A webbing sling behind the wearer's buttocks holds an assist frame against the body. This part ties the sling's end to the frame, one on each side, so 700 are needed a year.

Datum: the centre of an M5 thread in the frame, with x forward.
- The thread is in the flat end of a 10 mm boss, which stands 1 mm proud of an 18 mm tube.
- A loop of webbing, 25 mm wide and 1.5 mm thick, is sewn shut through the part and pulls to the rear with up to 205 N. Its direction varies a little with the wearer.
- The screw's head is 9.5 mm across.
- The wearer's hip is close by, so the part must be flat.
- Sweat, and years of daily use without cutting the webbing.

A flat eye with a slot does this job in one thickness. It is laser-cut from 2 mm stainless 304, which stands sweat without a coating that webbing would rub off. Tumbling rounds the cut edges, so that they spare the loop.

The slot is 4 × 27 mm, which passes 25 mm webbing with 1 mm to spare at each end. It sits 13 mm behind the screw, so the webbing clears the head by 6 mm. The bar behind it carries the pull. It is 5 mm wide, and as a simple beam it sees 205 × 27 / 8 / 8.3 mm³ = 83 MPa.

The plate narrows from 37 mm at the slot to a rounded nose round the 5.5 mm screw hole. With one screw only, it can be set in line with the sling's pull. It lies on the boss, 1 mm clear of the tube.

The part in CadQuery (millimetres):

```python
"""Sling anchor. The sling pulls towards -x."""

import cadquery as cq

CLEAR = {2: 2.4, 3: 3.4, 4: 4.5, 5: 5.5, 6: 6.6}  # clearance holes, ISO 273
ANCHOR_T, ANCHOR_REACH, ANCHOR_SLOT, ANCHOR_BAR, ANCHOR_EYE_R = 2, 13, (4, 27), 5, 7

wide, high = ANCHOR_SLOT
back, front, end = -ANCHOR_REACH - wide / 2 - ANCHOR_BAR, wide / 2 + ANCHOR_BAR - ANCHOR_REACH, high / 2 + ANCHOR_BAR

slot = (
    cq.Workplane("XY")
    .center(-ANCHOR_REACH, 0)
    .rect(wide, high)
    .extrude(ANCHOR_T)
    .edges("|Z")
    .fillet(1)
)

anchor = (
    cq.Workplane("XY")
    .polyline([(back, -end), (front, -end), (ANCHOR_EYE_R, -3), (ANCHOR_EYE_R, 3), (front, end), (back, end)])
    .close()
    .extrude(ANCHOR_T)
    .edges("|Z and (not <X)")
    .fillet(5)
    .edges("|Z and <X")
    .fillet(3)
    .faces(">Z")
    .workplane(origin=(0, 0, 0))
    .hole(CLEAR[5])
    .cut(slot)
)

result = anchor
```
